Connects a small motor to a centrifuge rotor that users pull off by hand and push back on, with about 20 N. Heights are from the motor's front face, in millimetres.

- Motor shaft: 2.3 across, 12 long. The motor maker asks for a bore 0.02 to 0.04 smaller.
- Screw heads beside the shaft reach 3.6 high.
- A fixed cover surrounds the hub with a 13 hole; the drive sways 1.5.
- The rotor's conical seat is 10 across at 11.2 and 7.4 across at 17.3. Above it the bore is 7.2.
- Six sprung barbs in the rotor, 5.7 across when free, sit at 26.7. Seated, each must stay spread by 0.3 and press the rotor down.
- A bought spring pin, 1.5 x 12, lies across the hub at 14.6 and drives the rotor; starting torque is about 20 mN m.
- The rotor turns at 7,000 rpm, so the seat must run true to the shaft.

20,000 are needed each year.

True running comes first, so the hub is turned from aluminium 6061, with the shaft's bore and the rotor's taper cut in one grip. It is then anodised.

The bore is 2.275 mm, 0.025 under the shaft, and 5.8 mm deep, with a small lead-in. The hub's foot stands 6.2 mm above the motor, clear of the screw heads. A narrower pilot goes a little deeper and ends about 0.7 mm short of the cross hole.

The foot is 10 mm across and keeps 1.5 mm from the cover. The taper falls from 10 to 7 mm over 7 mm of height. Above the 7 mm stem lies a groove 5.5 mm across. The barbs sit on its upper flank, where it is 6.3 mm across, so each stays spread by 0.3 mm. The flank slopes 30 degrees to the axis: it presses the rotor down, yet lets the barbs climb out under a firm pull. The knob above narrows to 5.2 mm, so the barbs start over it easily.

CAD program (CadQuery, mm):

```python
"""Hub."""

import math
import cadquery as cq

HUB_L = 23
HUB_R = 5
HUB_BORE = 2.275
BORE_L, BORE_LEAD, PILOT_DRILL, PILOT_L, DRILL_POINT = 5.8, 0.15, 2.1, 6.3, 118
TAPER_FROM, TAPER_TO, STEM_R = 5, 12, 3.5
GROOVE_R, GROOVE_FROM, GROOVE_TO, FLANK, KNOB_R, KNOB_LEAD = 2.75, 18, 19.8, 30, 2.6, 1.6
DRIVE_PIN_D = 1.5
DRIVE_PIN_Z = 8.4


def tan(angle):
    return math.tan(math.radians(angle))


def hub_outline():
    """Radius and height of the hub, from its foot up: taper, stem, groove and the knob with its lead-in."""
    flank = (STEM_R - GROOVE_R) / tan(FLANK)
    return [(HUB_R, 0), (HUB_R, TAPER_FROM), (STEM_R, TAPER_TO), (STEM_R, GROOVE_FROM), (GROOVE_R, GROOVE_FROM + flank), (GROOVE_R, GROOVE_TO),
            (STEM_R, GROOVE_TO + flank), (STEM_R, HUB_L - KNOB_LEAD), (KNOB_R, HUB_L)]


def make_hub():
    bore, pilot = HUB_BORE / 2, PILOT_DRILL / 2
    hub = (
        cq.Workplane("XZ")
        .polyline([*hub_outline(), (0, HUB_L), (0, PILOT_L + pilot / tan(DRILL_POINT / 2)), (pilot, PILOT_L), (pilot, BORE_L),
                   (bore, BORE_L), (bore, BORE_LEAD), (bore + BORE_LEAD, 0)])
        .close()
        .revolve(360, (0, 0, 0), (0, 1, 0))
    )
    drive_pin = cq.Workplane("YZ", origin=(0, 0, DRIVE_PIN_Z)).circle(DRIVE_PIN_D / 2).extrude(HUB_R, both=True)
    return hub.cut(drive_pin)


result = make_hub()
```
